This is the moving tube of a telescopic table column. It carries the tray's arm and slides 350 mm, locking every 50 mm.

Datum: its lower end, on its axis, at the lowest setting, where it stands on the base.

- Top: welded to a steel plate at 686 mm.
- Mouth guide, fixed, from 638 to 658 mm: a plastic opening of 60.4 x 30.4 mm.
- Lock pin, fixed, at 640.4 mm in the middle of the front wide side: 5.75 mm across, reaching 5.95 mm in from the tube's front.
- Plastic shoes on both narrow sides, 40 mm long, with 7.8 mm pegs at mid-length, at 25 and 268 mm, that reach in 4 mm. The upper two stop the tube under the guide after its 350 mm.
- A gas spring of 18 mm diameter stands inside, 15 mm off the axis toward one narrow side.

The overhang bends the tube with 81 Nm in the plane of its wide sides, and the pin carries 300 N. No opening may admit a fingertip (8 mm). The tube is handled and wiped daily, and never greased. Build 1,000 a year.

A painted tube would be rubbed bare in the guide, so this one is stainless 304, left bright. Stock of 60 x 30 x 1.5 mm runs in the opening and has a 57 x 27 mm bore, which takes the gas spring beside the pin and the pegs.

Eight lock holes run from 290.4 to 640.4 mm, 50 apart. They lie in the middle of the wide front, where the overhang's bending stress is nil. At 7.5 mm they keep fingertips out and give the nose 0.9 mm each way. The pin presses on the wall with 300 / (5.75 x 1.5) = 35 MPa.

The 8 mm peg holes do sit in the stressed narrow sides. With the full moment there, the stress is 81,000 / 3,255 = 25 MPa, far below the yield of 304.

The tube is sawn to length and drilled in a jig, so that all the lock holes lie on one line. Their outer edges are broken by 0.2 mm.

The part in OpenSCAD (millimetres):

```openscad
// Inner column.

$fn = 96;

TRAY_TOP = 850;
RIM_H = 13;
TRAY_WALL = 2.5;
BOARD_T = 12;
TUBE = 38.1;  // 1 1/2 inch square
INNER_W = 60;
INNER_D = 30;
INNER_WALL = 1.5;
INNER_R = 3;
STROKE = 350;
HOLE_PITCH = 50;
HOLE_D = 7.5;
HOLE_DEBURR = 0.2;  // the holes are too small for a fingertip
FINGER_GAP = 25;  // stays open under the pad when the inner column stands on the base
ARM_H = 25.4;
PAD_T = 4;
STRAP_T = 4;
GUIDE_L = 20;
FLANGE_T = 3;
SLIDER_H = 40;
SLIDER_RISE = 25;
PEG_HOLE_D = 8;
PIN_Z = 741;
CASTOR_H = 61;
NUT_HEAD_T = 1.5;
BASE_Z = CASTOR_H + NUT_HEAD_T;
COLUMN_Z = BASE_Z + TUBE;
BOARD_Z = TRAY_TOP - RIM_H - TRAY_WALL - BOARD_T;
STRAP_Z = BOARD_Z - TRAY_WALL;
ARM_Z = STRAP_Z - STRAP_T - ARM_H;
PAD_Z = ARM_Z - PAD_T;
MOUTH_Z = PAD_Z - FINGER_GAP - FLANGE_T;
COLUMN_L = MOUTH_Z - COLUMN_Z;
INNER_L = PAD_Z - COLUMN_Z;
LOCK_HOLES = [for (lift = [0 : HOLE_PITCH : STROKE]) PIN_Z - COLUMN_Z - lift];  // at either stop the pin is centred on its hole
PEG_HOLES = [SLIDER_RISE, COLUMN_L - GUIDE_L - STROKE - SLIDER_H / 2];  // the upper pair is the pull-out stop
eps = 0.01;

module rounded_rect(w, d, r) {
    offset(r = r)
        square([w - 2 * r, d - 2 * r], center = true);
}

module bore() {
    translate([0, 0, -eps])
        linear_extrude(INNER_L + 2 * eps)
            rounded_rect(INNER_W - 2 * INNER_WALL, INNER_D - 2 * INNER_WALL, INNER_R - INNER_WALL);
}

module peg_holes() {
    for (z = PEG_HOLES)
        translate([0, 0, z])
            rotate([0, 90, 0])
                cylinder(h = 2 * INNER_W, d = PEG_HOLE_D, center = true);
}

// Countersunk hole, from z = 0 upwards
module lock_hole() {
    r = HOLE_D / 2;
    depth = 2 * INNER_WALL;
    rotate_extrude()
        polygon([
            [0, -eps],
            [r + HOLE_DEBURR + eps, -eps],
            [r, HOLE_DEBURR],
            [r, depth],
            [0, depth]
        ]);
}

module column() {
    difference() {
        linear_extrude(INNER_L)
            rounded_rect(INNER_W, INNER_D, INNER_R);
        bore();
        for (z = LOCK_HOLES)
            translate([0, -INNER_D / 2, z])
                rotate([-90, 0, 0])
                    lock_hole();
        peg_holes();
    }
}

column();
```
